The base closes the bottom of a floor-standing water dispenser and passes its weight, 375 N with water and a full bottle, to four rubber feet. Take the datum at mid-width, level with the front of the steel side panels, on the face they stand on, with y to the rear and z up: the panels' 22 mm inward flanges are screwed down at x ±137, y 50 and 210; the feet, 36 mm across with 9.3 mm sockets 4.5 mm deep, stand at x ±123, y −10 and 240, on a floor at z −13; a cupboard liner, whose underside rises 1° to the rear from z 26 at the front and ends at y 220, rests on the base and takes screws from the front at x ±90, z 14; and the door's 4 mm lower pin turns at x 139.7, y −22. The room is x ±148 and y −46 to 260, spills are likely, and 60,000 are needed a year.

One ABS injection moulding replaces a plate, a liner support and a hinge bracket, and spills don't rust it.

The floor is 3.5 mm thick. The panels' front corners stand over the feet and their rear corners just behind them, so most of the load passes down close to the feet. If the cabinet rocks on two feet, each takes about 190 N. A 9 mm spigot enters each foot's socket, so that dragging the cabinet doesn't load the foot's screw alone.

Ribs round 3 × 3 pockets rise 26 mm at the front to form a table for the liner. A level table would meet only the liner's front edge, and the gap would grow to 3.8 mm at y 220. So the rib tops rise 1° to the rear like the liner's underside, from z 26 at the front to z 29.8 at y 220, and end at z 30.5 behind the liner. The ribs are 1.6 to 2.1 mm thick at the top and thicken downward with the draft. The ribbed block is 249 mm wide, which leaves 1.5 mm to each panel flange.

Bosses under the floor give the panel screws 10 mm of 2.7 mm pilot hole and end 3 mm above the ground. The liner's two screw holes are horizontal and need side pins in the mould. The hinge hole is 4.3 mm, a running fit on the pin.

The model, in CadQuery:

```python
"""Base."""

import cadquery as cq

W = 296
DRAFT = 0.6
BASE_Z = 13
FLANGE = 22
PILOT = 2.7
BOSS = 7.5
SCREW_X, END_SCREW_Y = 137, (50, 210)
BASE_T = 3.5
BASE_RIM_Z = 39
FOOT_X = 123
FOOT_Y = (-10, 240)
LINER_SCREW_X = 90
LINER_SCREW_Z = 27
LINER_DRAFT = 1  # the liner's underside rises to the rear by this angle
HINGE_X = 139.7
HINGE_Y = -22
HINGE_D = 4


def up(y=0, z=0):
    """A workplane that faces up."""
    return cq.Workplane("XY", origin=(0, y, z))


def down(y=0, z=0):
    """A workplane that faces down."""
    return cq.Workplane(cq.Plane((0, y, z), (1, 0, 0), (0, 0, -1)))


def rounded(w, h, r):
    """A rectangle with corner radius r."""
    return cq.Sketch().rect(w, h).vertices().fillet(r)


high, inner = BASE_RIM_Z - BASE_Z, 2 * (SCREW_X - FLANGE / 2) - 3
tall = high + 5  # the ribs before their tops are sloped
liner_z = LINER_SCREW_Z - BASE_Z
liner_points = [(-LINER_SCREW_X, 0), (LINER_SCREW_X, 0)]
foot_mid, foot_pitch = sum(FOOT_Y) / 2, FOOT_Y[1] - FOOT_Y[0]
end_mid, end_pitch = sum(END_SCREW_Y) / 2, END_SCREW_Y[1] - END_SCREW_Y[0]

plate = up(113, -BASE_T).placeSketch(rounded(W - 4, 290, 10)).extrude(BASE_T, taper=DRAFT)
rim = up(129).placeSketch(rounded(inner, 256.8, 3)).extrude(tall, taper=DRAFT)

# the rib tops slope with the liner's underside, from z = high at y = 0
above = up(129, high).rect(W, 300).extrude(10)
rim = rim.cut(above.rotate((0, 0, high), (1, 0, high), LINER_DRAFT))
base = plate.union(rim)

# pockets between the ribs that carry the liner
pocket = down(129, tall).placeSketch(rounded(80.4, 83, 2)).extrude(tall, taper=DRAFT)
for x in (-82, 0, 82):
    for y in (-85, 0, 85):
        base = base.cut(pocket.translate((x, y, 0)))

# liner screw bosses, hollow from below
base = base.union(
    up(6.5).pushPoints(liner_points).rect(7, 10).extrude(liner_z + 3.5, taper=DRAFT)
)
base = base.cut(
    up(6.5, -BASE_T).pushPoints(liner_points).rect(3.5, 6).extrude(liner_z, taper=DRAFT)
)
base = base.cut(
    cq.Workplane("XZ", origin=(0, 0, liner_z))
    .pushPoints(liner_points)
    .circle(PILOT / 2)
    .extrude(-9.5)
)

# feet
base = base.union(
    down(foot_mid, -BASE_T)
    .rarray(2 * FOOT_X, foot_pitch, 2, 2)
    .circle(9 / 2)
    .extrude(4.5, taper=1)
)
base = base.cut(
    up(foot_mid, -BASE_T - 4.5)
    .rarray(2 * FOOT_X, foot_pitch, 2, 2)
    .circle(PILOT / 2)
    .extrude(9)
)

# end screw bosses
base = base.union(
    down(end_mid, -BASE_T)
    .rarray(2 * SCREW_X, end_pitch, 2, 2)
    .circle(BOSS / 2)
    .extrude(6.5, taper=1)
)
base = base.cut(
    down(end_mid)
    .rarray(2 * SCREW_X, end_pitch, 2, 2)
    .circle(PILOT / 2)
    .extrude(BASE_T + 6.5)
)

# hinge pin hole
base = base.cut(
    up(HINGE_Y, -BASE_T).moveTo(HINGE_X, 0).circle((HINGE_D + 0.3) / 2).extrude(BASE_T)
)

result = base
```
